A domed glass lid is clamped at its middle between a plastic hub and a steel plate. One seal below the glass and one above keep steam out and keep hard parts off the glass.

What it has to fit:
- Hub neck of 59 mm diameter, which passes through a 61 mm hole in the glass.
- The hub's clamping face, 74 mm across. The steel plate above is wider.
- Glass flat out to a radius of 48 mm.
- With the four M4 clamping screws tight, 2.0 mm remains between the glass and each clamping face.
- Just below the lower seal a disc turns with a bore of 78 mm; the squeezed seal must not reach out over it.

It sees steam, oil mist and food-contact cleaning for years. Two per machine make 1,200 a year.

Both places leave the same 2.0 mm, so one flat ring serves above and below. Silicone stands steam and oil mist and stays soft against the glass. I use 2.5 mm sheet: squeezed to 2.0 mm it gives up 20 %, enough to seal and to even out small errors of the glass.

The bore of 59.4 mm slips over the 59 mm neck. The outside, 74 mm, matches the hub's clamping face and lies on the flat part of the glass.

Silicone keeps its volume, so the squeezed ring spreads. Even if it all went outward, the ring would grow to about 77 mm, still inside the disc's 78 mm bore.

A flat ring needs no mould. A steel-rule die cuts it from sheet.

The model, in build123d:

```python
"""Pane gasket."""

from math import acos, sin, tan
from build123d import *

GASKET_T = 2.5
GASKET_D = 74
GASKET_BORE = 59.4


def outline(*corners):
    """A sketch from its corners (u, v); a third number rounds the corner to that radius."""
    points, ends, edges = [Vector(*c[:2]) for c in corners], [], []
    for k, corner in enumerate(corners):
        here = points[k]
        a, b = (points[k - 1] - here).normalized(), (points[(k + 1) % len(points)] - here).normalized()
        radius, half = corner[2] if len(corner) > 2 else 0, acos(max(-1, min(1, a.dot(b)))) / 2
        ends.append((here + a * radius / tan(half), here + b * radius / tan(half)))
        if radius:
            edges.append(Edge.make_three_point_arc(ends[k][0], here + (a + b).normalized() * (radius / sin(half) - radius), ends[k][1]))
    edges += [Edge.make_line(ends[k - 1][1], ends[k][0]) for k in range(len(ends)) if (ends[k - 1][1] - ends[k][0]).length > 1e-6]
    face = Face(Wire.combine(edges)[0])
    return face if face.normal_at().Z > 0 else -face


def turned(*corners, at=(0, 0), mode=Mode.ADD):
    """Revolves a half section (radius, z) about an upright axis."""
    revolve(Pos(*at) * (Plane.XZ * outline(*corners)), Axis((*at, 0), (0, 0, 1)), mode=mode)


outer = GASKET_D
bore = GASKET_BORE
height = GASKET_T
edge = 0.0

with BuildPart() as part:
    turned((bore / 2, 0), (outer / 2, 0), (outer / 2, height, edge), (bore / 2, height))

result = part.part
```
